A flat-bottomed terminal box has to stand on a motor's round housing. x runs along the motor from the box's middle, y across, and heights are from the motor's axis.

The housing has radius 197 and ends at x = 38, where a removable shield of the same radius continues. Its lead window is 20 x 52, centred at x = 5. It has M5 threads at x = -6 and 28, y = ±46, in flats at height 190, and an earth thread at (28, -16) in a flat at 195. Distance sleeves, 9 x 5 long, stand on all the flats. A 1.5 sponge sheet on the housing is to be squeezed to 1.

The box's underside, 105 square, lies at 209 on another 1.5 sheet, also squeezed to 1. Its four M5 screws come down at x = ±34, y = ±34, and the earth screw passes through. Box and cables weigh about 5 kg. IP55, with earth contact. 600 a year.

It is a saddle below and a table above, so I mill it from a 6061 block; the load is small.

The table is 104 square and 8 thick, with its top at 208. The foot below it runs only from x = -15 to 37. It stops 1 mm short of the housing's end, so the sponge seals on one casting and the shield can come off. Its underside is cut to radius 198, which leaves the sponge its 1 mm.

The neck rests on the distance sleeves, in 10 mm holes from below, so the screws clamp metal and not sponge. At the four fixing screws 6 mm of metal lies between sleeve and head, and the heads sink below the table.

On top, 10 mm round stops stand 1 high at the box's four screws and the earth screw. They set the upper squeeze and make the earth contact. The four M5 threads run through stop and table, 9 mm in all; the two at x = 34 go on through the foot.

CAD program (build123d, mm):

```python
"""Small neck."""

import math
from dataclasses import dataclass
from build123d import *

CLEARANCE = {2: 2.2, 3: 3.4, 4: 4.5, 5: 5.5, 6: 6.6, 8: 9, 12: 13}
COUNTERBORE = {4: 8, 5: 10, 6: 11, 8: 15}
GAP = 1
STOP_D = {3: 6, 4: 7, 5: 10, 8: 15}
SPACER_LEN = 5
FRAME_R = 197
WINDOW_Z = 33  # the leads' window, from the housing's far end
BIG_LEN = 278
ADAPTER_SCREWS = [(x, y) for x, side in ((-28, 52), (102, 30)) for y in (-side, side)]


@dataclass(frozen=True)
class Terminals:
    """A terminal box's neck, floor and terminal board; x from the middle of the box."""
    z: float  # of the box's middle, from the housing's far end
    base: float  # of the box's underside, from the axis
    plate: tuple  # the neck's plate: from x, to x, width, underside, top
    foot: tuple
    window: tuple
    screw: int
    neck_screws: list
    neck_screw_z: float
    floor: float
    floor_screws: list
    stud: int  # thread size
    studs: list
    board: tuple  # middle x, length, width, height
    stud_recess: float
    board_screw: int
    board_screws: list
    earth: tuple  # its screw goes down into the housing
    strip: tuple
    lead_d: float
    lead_pitch: float
    lanes: tuple  # y of the sensors' cables in the window
    lug: tuple  # palm width, palm thickness, barrel diameter, length

    @property
    def window_x(self):
        return self.z - WINDOW_Z


def corners(xs, y):
    return [(x, side * y) for x in xs for side in (-1, 1)]


SMALL = Terminals(38, 209, (-52, 52, 104, 200, 208), (-15, 37), (20, 52), 5, corners((-6, 28), 46), 201, 8, corners((-34, 34), 34),
                  5, [(-32, y) for y in (-18, 0, 18)], (-27, 30, 54, 16), 10, 4, corners((-20,), 9), (28, -16), (33, 10), 4.2, 18, (-9, 9, 18), (10, 1, 5.6, 15))


def outline(points, plane=Plane.XZ):
    """A polygon; a third number chamfers that corner, or rounds it if negative."""
    with BuildSketch(plane) as sketch:
        Polygon(*[point[:2] for point in points], align=None)
        for u, v, size in (point for point in points if len(point) == 3):
            corner = sketch.vertices().sort_by_distance((u, v, 0))[0]
            if size > 0:
                chamfer(corner, size)
            else:
                fillet(corner, -size)
    return sketch.sketch


def rounded(length, width, radius, z=0, at=(0, 0)):
    with BuildSketch(Plane.XY.offset(z)) as sketch:
        with Locations(at):
            RectangleRounded(length, width, radius)
    return sketch.sketch


def turned(points):
    with BuildPart() as part:
        revolve(outline(points), Axis.Z)
    return part.part


def ring(inner, outer, z0, z1):
    return turned([(inner, z0), (outer, z0), (outer, z1), (inner, z1)])


def plain(d, depth, above=0):
    """A flat-bottomed or through hole, pointing down from z = 0, like the holes below."""
    return ring(0, d / 2, -depth, above)


def counterbored(d, seat, depth):
    head, shank = COUNTERBORE[d] / 2, CLEARANCE[d] / 2
    return turned([(0, 0), (head, 0), (head, -seat), (shank, -seat), (shank, -depth), (0, -depth)])


def add_stops(screw, places, height):
    """They rise from z = 0 of each place."""
    with Locations(*places):
        Cylinder(STOP_D[screw] / 2, height, align=(Align.CENTER, Align.CENTER, Align.MIN))


def cut(tool, places):
    with Locations(*places):
        add(tool, mode=Mode.SUBTRACT)


def on(points, z):
    return [Pos(x, y, z) for x, y in points]


def surface(y, r=FRAME_R):
    """Height of the frame's round side at y from the middle."""
    return math.sqrt(r * r - y * y)


SEAT_DEEP = 1.5


def spot_faces(points, lift=0):
    """Flats on the frame's round side, under these points of a neck or plate."""
    return [Pos(x, y, round(surface(y) - SEAT_DEEP) + lift) for x, y in points]


def saddle(radius):
    """The room of the frame, for cutting a seat that lies on it."""
    with BuildPart() as part:
        Cylinder(radius, 2 * BIG_LEN, rotation=(0, 90, 0))
    return part.part


def window(box, grow=0):
    return rounded(box.window[0] + 2 * grow, box.window[1] + 2 * grow, 7 + grow, at=(box.window_x, 0))


def neck_top(box, z=0, inset=0):
    x0, x1, width = box.plate[:3]
    return rounded(x1 - x0 - 2 * inset, width - 2 * inset, 4, z, ((x0 + x1) / 2, 0))


def neck_taps(box):
    return box.floor_screws if box is SMALL else ADAPTER_SCREWS


box = SMALL

width, under, top = box.plate[2:]
with BuildPart() as part:
    extrude(neck_top(box, under), top - under)
    with Locations((box.foot[0], 0, under)):
        Box(box.foot[1] - box.foot[0], width, 30, align=(Align.MIN, Align.CENTER, Align.MAX))
    add_stops(box.screw, on([*neck_taps(box), box.earth], top), GAP)
    add(saddle(FRAME_R + GAP), mode=Mode.SUBTRACT)
    extrude(window(box), top, mode=Mode.SUBTRACT)
    cut(plain(COUNTERBORE[box.screw], 20), spot_faces([*box.neck_screws, box.earth], SPACER_LEN))
    cut(counterbored(box.screw, top - box.neck_screw_z, 40), on(box.neck_screws, top))
    cut(plain(box.screw, 40), on(neck_taps(box), top + GAP))
    cut(plain(CLEARANCE[box.screw], 40), on([box.earth], top + GAP))

result = part.part
```
